To save length, a micro servo's train folds back over its output axis, and this gear turns there, freely, seven times as fast as the output. Heights in mm from the ring that carries it.

- Axle: the output's ground steel stem, Ø1.485, put in from above once this gear is in place.
- Support: a plastic ring, Ø3.4 to Ø4.6, at 0. The output wheel's underside is at 2.1.
- Driven by a 14-tooth pinion 4.2 away: module 0.15, 20°, shift +0.4, teeth from −0.3 to 0.7.
- Drives a 40-tooth wheel 4.2 away: module 0.15, shift −0.4, teeth from 0.9 to 1.8, with 12 N at the tooth when stalled. This wheel overlaps the gear in plan.
- Hobs start at module 0.3; bores under 3 mm can't be ground.
- Quantity: 100,000 a year.

Both centre distances make 56 teeth in all, so the wheel has 42 and the pinion 16. The stem sets the hard part: its bore of 1.5 leaves only 0.32 of wall under the pinion's roots, even with a shift of +0.4.

With 12 N on a face of 0.9, the roots see about 12 / (0.9 × 0.15 × 0.3) = 300 MPa. That calls for hardened steel, and teeth too fine for our hobs call for moulding from powder. The bore is formed with the teeth and broached before hardening, for 0.015 of play.

The wheel lies flat on the ring. It is 0.6 thick and lies 0.3 below the wheel that it drives. At 2.0 long, the gear has 0.1 of end play under the output wheel.

The bore's 0.2 lead-in is at the top, where the stem enters.

The model, in FreeCAD:

```python
"""Gear 3."""

from math import acos, cos, degrees, pi, radians, sin, tan

import FreeCAD as App
import Part
from FreeCAD import Vector

LEAD_IN = 0.3
FINE_LEAD_IN = 0.2
PRESSURE_ANGLE, BACKLASH, SHIFT = 20, 0.01, 0.4
WHEEL_3 = (0.15, 42, -SHIFT)
PINION_3 = (0.15, 16, SHIFT)
WHEEL_T = 0.6
WHEEL_4_T = 0.9
THRUST_H = 0.1
FIRST_LEVEL = 15.6
LEVEL_STEP = 0.9
END_PLAY = 0.1
RUN_PLAY = 0.015
GEAR_3_BORE = 1.5


def tip_d(gear):
    module, teeth, shift = gear
    return module * (teeth + 2 + 2 * shift)


def root_d(gear):
    return tip_d(gear) - 4.5 * gear[0]


LEVELS = [FIRST_LEVEL + k * LEVEL_STEP for k in range(4)]  # undersides of gears 1 to 4
OUTPUT_Z = LEVELS[3] + LEVEL_STEP + WHEEL_4_T - WHEEL_T
GEAR_3_L = OUTPUT_Z - LEVELS[2] - END_PLAY
UP = Vector(0, 0, 1)


def lead_in(d, way=1, size=LEAD_IN):
    """The cone that chamfers the mouth of a hole; way is 1 where the hole runs up from its mouth, -1 where down."""
    return Part.makeCone(d / 2 + size, d / 2 - size, 2 * size, Vector(0, 0, 0), Vector(0, 0, way))


def polar(radius, angle):
    return Vector(radius * cos(angle), radius * sin(angle), 0)


def gear_outline(gear):
    """Involute teeth with round roots; the first tooth points along x."""
    module, teeth, shift = gear
    alpha = radians(PRESSURE_ANGLE)
    pitch_r, tip_r = module * teeth / 2, tip_d(gear) / 2
    base_r, root_r = pitch_r * cos(alpha), root_d(gear) / 2
    foot_r = max(base_r, root_r + 0.25 * module)
    thickness = module * (pi / 2 + 2 * shift * tan(alpha)) - BACKLASH

    def half_angle(r):
        roll = acos(base_r / r)
        return thickness / (2 * pitch_r) + tan(alpha) - alpha - tan(roll) + roll

    radii, step = (foot_r, (foot_r + tip_r) / 2, tip_r), 2 * pi / teeth
    rising = [polar(r, -half_angle(r)) for r in radii]
    falling = [polar(r, half_angle(r)) for r in reversed(radii)]
    tooth = [
        Part.Arc(*rising).toShape(),
        Part.Arc(rising[-1], Vector(tip_r, 0, 0), falling[0]).toShape(),
        Part.Arc(*falling).toShape(),
        Part.Arc(falling[-1], polar(root_r, step / 2), polar(foot_r, step - half_angle(foot_r))).toShape(),
    ]
    edges = [edge.rotated(Vector(0, 0, 0), UP, degrees(k * step)) for k in range(teeth) for edge in tooth]
    return Part.Face(Part.Wire(edges))


wheel = WHEEL_3
thickness = WHEEL_T
pinion = PINION_3
length = GEAR_3_L
bore = GEAR_3_BORE
axle_way = -1

gear = gear_outline(wheel).extrude(UP * thickness)

pinion_outline = gear_outline(pinion)
pinion_outline.rotate(Vector(0, 0, 0), UP, 0 if pinion[1] % 2 else 180 / pinion[1])
pinion_outline.translate(UP * thickness)
pinion_teeth = pinion_outline.extrude(UP * (length - thickness - THRUST_H))

thrust_face = Part.makeCylinder((root_d(pinion) - RUN_PLAY) / 2, THRUST_H, Vector(0, 0, length - THRUST_H))
gear = gear.fuse([pinion_teeth, thrust_face]).removeSplitter()

gear = gear.cut(Part.makeCylinder(bore / 2, length + 2, Vector(0, 0, -1)))
mouth = Vector(0, 0, 0 if axle_way > 0 else length)
gear = gear.cut(lead_in(bore, axle_way, FINE_LEAD_IN).translated(mouth))

result = gear.removeSplitter()
Part.show(result)
```
